- This is the gear-side half of a split outer ring in a gearbox's output bearing. Measure from z = 0, the roller plane and joint with the other half (85 across).
- Rollers: 38, 5 across and 4.8 long, on a 62 circle, leaning 45 degrees to either side in turn. The worst carries about 2.2 kN.
- Turning inner ring: 61.4 across, up to z = 5.
- Housing: face at z = 7, 85 across, with a 68.49 spigot that stands 2 mm toward the rollers. This ring must centre on it.
- Sixteen M3 screws on 79 pass through into the housing. Four more, midway between neighbours and 90 degrees apart, end here, reaching z = 5.
- O-rings in both neighbours seal on its faces.
- Greased; 10,000 needed yearly.

The rollers run directly on this ring at over 2 GPa, so it is 100Cr6, hardened right through to 60 HRC. A tube blank already has the hole, which saves boring out solid bar. Turning, drilling and tapping come before hardening; then raceway, pilot and both faces are ground.

The raceway is one 45 degree flank, open to the joint face at 69.07 mm, so a wheel reaches all of it. It ends at a 62.6 mm land, 0.6 mm clear of the turning ring.

At the back a 68.5 mm recess takes the housing's spigot with 0.01 of play. It is 2.2 mm deep for a 2 mm spigot, so the flat faces meet first. Sixteen 3.4 mm holes let the long screws through. The four M3 threads run right through and give the short screws 5 mm of grip.

CAD program (CadQuery, mm):

```python
"""Rear bearing ring. The gear-side half of the outer ring. z = 0 is the plane of the rollers."""

from math import sqrt
import cadquery as cq

ROLLERS_AT = 11.5
SPLINE_AT = 18.5
EDGE = 0.3
ROOT_R = 0.4
BODY_D = 85
SPIGOT_D, SPIGOT_H = 68.5, 2  # centres the output bearing
HOUSING_PCD = 79
HOUSING_SCREWS = 16
JOINING_SCREWS = 4
JOINING_ANGLE = 180 / HOUSING_SCREWS
HOUSING_THREAD, HOUSING_HOLE_D = 3, 3.4
ROLLER_PCD = 62
ROLLER_D = 5
RACE_HALF = ROLLER_D / sqrt(2)  # half the diagonal of the square raceway
OUTER_LAND_D = 62.6
RECESS_DEPTH = SPIGOT_H + 0.2  # takes the spigot
REAR_RING_H = SPLINE_AT - ROLLERS_AT

RACE_TOP_D = ROLLER_PCD + 2 * RACE_HALF
OUTER_MOUTH = (RACE_TOP_D - OUTER_LAND_D) / 2
RECESS_Z = REAR_RING_H - RECESS_DEPTH

ring = (
    cq.Workplane("XZ")
    .moveTo(RACE_TOP_D / 2, 0)
    .lineTo(BODY_D / 2 - EDGE, 0)
    .line(EDGE, EDGE)
    .lineTo(BODY_D / 2, REAR_RING_H - EDGE)
    .line(-EDGE, EDGE)
    .lineTo(SPIGOT_D / 2 + EDGE, REAR_RING_H)
    .line(-EDGE, -EDGE)
    .lineTo(SPIGOT_D / 2, RECESS_Z + ROOT_R)
    .tangentArcPoint((-ROOT_R, -ROOT_R))
    .lineTo(OUTER_LAND_D / 2 + EDGE, RECESS_Z)
    .line(-EDGE, -EDGE)
    .lineTo(OUTER_LAND_D / 2, OUTER_MOUTH)
    .close()
    .revolve(360, (0, 0), (0, 1))
)

# housing screws
ring = (
    ring.faces(">Z")
    .workplane(origin=(0, 0, 0))
    .polarArray(HOUSING_PCD / 2, 0, 360, HOUSING_SCREWS)
    .hole(HOUSING_HOLE_D)
)

# joining screws, from below: y is flipped there, so the start angle is negative
ring = (
    ring.faces("<Z")
    .workplane(origin=(0, 0, 0))
    .polarArray(HOUSING_PCD / 2, -JOINING_ANGLE, 360, JOINING_SCREWS)
    .cskHole(HOUSING_THREAD, HOUSING_THREAD + 2 * EDGE, 90)
)

result = ring
```
